The face to which a welding robot's torch is bolted. It sits on the output of the last gearbox, and a cable runs through its middle. Datum: the output's face; angles from the tool's dowel.

- Output: 78 mm across over its last 3.5 mm, its face 4 mm proud of the gearbox's case; eight M4 threads, 7.5 mm deep, on a 66 mm circle, first at 22.5°.
- A sleeve from inside has a 57 mm rim up to 2 mm high, then a 43.04 mm neck up to 5 mm, to be gripped.
- Tool: seats at 8 mm; 50 mm spigot, 2.8 mm long; four M5 screws on the 66 mm circle, first at 45°, reaching 6 mm in; a 4 mm dowel at 0°.
- Only the dowel may stand above the tool's seat.
- Loads: 54 N m bending, 40 N m twisting.
- A mark must show the zero position: at 90°, anticlockwise as seen from the tool, in line at zero with a 5 mm notch in the wrist, so that one gauge drops into both.
- Spatter and heat nearby; 400 a year.

Everything has to happen in 8 mm of thickness, with M5 threads that hold the torch, so I choose 42CrMo4 as sold and turn it.

All fixings share the 66 mm circle. At 22.5° apart their centres are 13 mm from each other, which leaves over 6 mm between a counterbore and its neighbouring thread. The eight M4 heads are sunk 4.4 mm, with 3.6 mm of steel under them. At 3.6 kN each they hold 8×3.6 kN×0.15×33 mm ≈ 140 N m by friction, against 40.

A skirt, 84 mm outside and 2 mm deep, fits over the 78 mm output and centres the flange. Inside, a 57.4 mm recess clears the sleeve's rim, a 43 mm bore grips its neck over 3 mm, and a 50 mm pilot takes the tool. A 5 mm notch in the rim marks zero.

CAD program (CadQuery, mm):

```python
"""Tool flange."""

import cadquery as cq

flange_offset = 90
mark_width = 5               # of the notches by which the axes are zeroed
dowel_d = 4
screw_clear_d = 4.5
tool_screw_d = 5

j6_output_face = 82
j6_output_d = 78
j6_bore = 43
sleeve_rim_d = 57
tool_circle = 66
tool_pilot = 50
flange_d = 84
flange_thick = flange_offset - j6_output_face
edge = 0.4

flange_r = flange_d / 2
output_r = j6_output_d / 2
rim_r = (sleeve_rim_d + 0.4) / 2
bore_r = j6_bore / 2
pilot_r = tool_pilot / 2

# The turned profile (r, z), with its outer corners chamfered
tool_flange_profile = [
    (flange_r - edge, -2),
    (flange_r, -2 + edge),
    (flange_r, flange_thick - edge),
    (flange_r - edge, flange_thick),
    (pilot_r + edge, flange_thick),
    (pilot_r, flange_thick - edge),
    (pilot_r, flange_thick - 3),
    (bore_r + edge, flange_thick - 3),
    (bore_r, flange_thick - 3 - edge),
    (bore_r, 2 + edge),
    (bore_r + edge, 2),
    (rim_r, 2),
    (rim_r, edge),
    (rim_r + edge, 0),
    (output_r, 0),
    (output_r, -2 + edge),
    (output_r + edge, -2),
]

piece = (
    cq.Workplane("XZ")
    .polyline(tool_flange_profile)
    .close()
    .revolve(360, (0, 0, 0), (0, 1, 0))
)

piece = (
    piece.copyWorkplane(cq.Workplane("XY", origin=(0, 0, flange_thick)))
    # J6 zero mark
    .pushPoints([(0, 43)])
    .slot2D(6 + mark_width, mark_width, 90)
    .cutBlind(-6)
    # screw holes and their counterbores
    .polarArray(tool_circle / 2, 22.5, 360, 8)
    .cboreHole(screw_clear_d, 8, 4.4)
    # tool screws
    .polarArray(tool_circle / 2, 45, 360, 4)
    .hole(tool_screw_d)
    # tool dowel
    .pushPoints([(tool_circle / 2, 0)])
    .hole(dowel_d)
)

result = piece
```
